- A cross pin through a robot rod's end. Springs pull on it to keep the rod on its ball joint.
- Datum: the pin's middle, on the rod's axis.
- Rod end: Ø14 aluminium with a reamed Ø4 hole; the pin must stay put in it without glue.
- One plastic spring eye each side: bore Ø4.25, from 7.2 to 15.2 mm out. Each pulls sideways with 35 N, centred 13.6 mm out, and swings up to 33° with every pick.
- The eyes are kept on by standard E-clips (DIN 6799, size 3.2) and must come off for service.
- Dry room, wiped, near food; no rust.
- Quantity: 1,440 a year.

Each eye pulls with 35 N, 6.6 mm outside the rod end's face. On a journal of 3.98 mm that gives 35 × 6.6 / 6.2 = 37 MPa, so Ø4 is ample and free-cutting stainless 303 will do. It doesn't rust and turns well.

The pin is 38 mm long and the same at both ends. The middle 12 mm is 4.02 mm in diameter, a light press in the reamed hole. From there it tapers to the 3.98 mm journals by the rod end's face, so the plastic eyes turn freely and the pin starts into its hole without force.

The clip grooves are 3.2 mm in diameter and 0.7 mm wide, and begin 15.4 mm out. That leaves each eye 0.4 mm of end play. Nearly 3 mm of pin remains outside each groove to back the clip. The ends are chamfered 0.4 mm.

The seat is ground after turning, since the press depends on 0.02 mm.

CAD program (build123d, mm):

```python
"""Retainer pin."""

from build123d import *

SLEEVE_D = 14
PIN_D = 4
PIN_L = 38
PIN_GROOVE_D = 3.2
PIN_GROOVE_W = 0.7
PIN_GROOVE_AT = 15.4


def section(*points):
    """A half section of (radius, z) points, to be revolved about z."""
    with BuildSketch(Plane.XZ) as sketch:
        Polygon(*points, align=None)
    return sketch.sketch


def pin_profile():
    """One half of the retainer pin as (radius, z): pressed in the middle, with journal and clip groove."""
    seat, journal, groove, end = PIN_D / 2 + 0.01, PIN_D / 2 - 0.01, PIN_GROOVE_D / 2, PIN_L / 2
    return [(seat, SLEEVE_D / 2 - 1), (journal, SLEEVE_D / 2), (journal, PIN_GROOVE_AT), (groove, PIN_GROOVE_AT), (groove, PIN_GROOVE_AT + PIN_GROOVE_W),
            (journal, PIN_GROOVE_AT + PIN_GROOVE_W), (journal, end - 0.4), (journal - 0.4, end)]


with BuildPart() as pin:
    revolve(section((0, -PIN_L / 2), *[(r, -z) for r, z in reversed(pin_profile())], *pin_profile(), (0, PIN_L / 2)), Axis.Z)

result = pin.part
```
